Each of the three terminals of a plug with two poles and ground has one of these, 600,000 a year in all, to press a stranded core of 14 to 10 AWG (2.1 mm² at least, up to 3.2 mm across) onto a flat brass tail 16 mm wide. A 10-32 screw passes the tail and pulls the part toward it at 2 N m, with the core lying parallel to the tail, 4.4 mm to one side of the screw's axis. Measured from that axis, the pocket that stops it turning is 7 mm wide on each side and closed 8.3 mm to the rear, where a gusset with 3.5 mm legs fills the corner away from the core; 7.2 mm are free inward from the tail, of which the core needs 3.2 mm when the terminal is open. The pocket's two inner edges, parallel to the core, are bevelled by 1.5 mm.

The screw pulls 2 / (0.2 × 0.00483), about 2,070 N, on a part loaded to one side, so strength leads. A heel, 1.2 mm high, bears on the tail opposite the core and balances it. The core then gets about 1,240 N.

Bending beside the screw is about 255 MPa in 3 mm of S355 steel, which yields at 355. The same thickness gives 3.8 threads of 10-32.

Six ridges, 0.3 mm high, run across the core and bite its strands. A 0.6 mm lip keeps the strands in. It is lower than the heel, so that it doesn't land on the tail before a thin core is tight.

The plate is 13.6 × 15 mm, with one corner cut by 3 mm to clear the gusset; turned round, it won't go in. Its back is bevelled by 1.6 mm along both sides, to clear the pocket's bevelled edges when the terminal is open. It is blanked, coined, then tapped, since coining would crush a thread, and zinc plated.

The part in CadQuery (millimetres):

```python
"""Clamp plate. A shallow trough whose serrated face, z = 0, presses the strands on the blade's tail.
The plate rocks on its heel, which bears on the tail. The lip keeps the strands in, and is lower, so that it stays off the tail with the thinnest core."""

import cadquery as cq

TERMINAL_D = 4.83
PLATE_T, PLATE_W, PLATE_L, PLATE_R, PLATE_BEVEL = 3, 13.6, 15, 1.5, 1.6
HEEL_H, LIP_H, HEEL_W, TEETH, TOOTH_PITCH, TOOTH_H = 1.2, 0.6, 0.5, 6, 2, 0.3
CORNER_CUT = 3  # a cut corner of the plate and a gusset in its pocket keep the heel away from the core

half = PLATE_W / 2
lip, heel = [[(half - HEEL_W - h, 0), (half - HEEL_W, -h), (half, -h), (half, PLATE_T - PLATE_BEVEL), (half - PLATE_BEVEL, PLATE_T)] for h in (LIP_H, HEEL_H)]

trough = (
    cq.Workplane("YZ")
    .polyline(lip + [(-y, z) for y, z in reversed(heel)])
    .close()
    .extrude(PLATE_L / 2, both=True)
)
teeth = (
    cq.Workplane("XZ")
    .rarray(TOOTH_PITCH, 1, TEETH, 1)
    .polygon(4, 2 * TOOTH_H)
    .extrude(half - HEEL_W, both=True)
)
outline = (
    cq.Workplane("XY")
    .box(PLATE_L, PLATE_W, 2 * PLATE_T)
    .edges("|Z").edges("<X and <Y").chamfer(CORNER_CUT)
    .edges("|Z").edges(">X or >Y").fillet(PLATE_R)
    .faces(">Z").workplane(origin=(0, 0, 0)).hole(TERMINAL_D)
)

result = trough.union(teeth).intersect(outline)
```
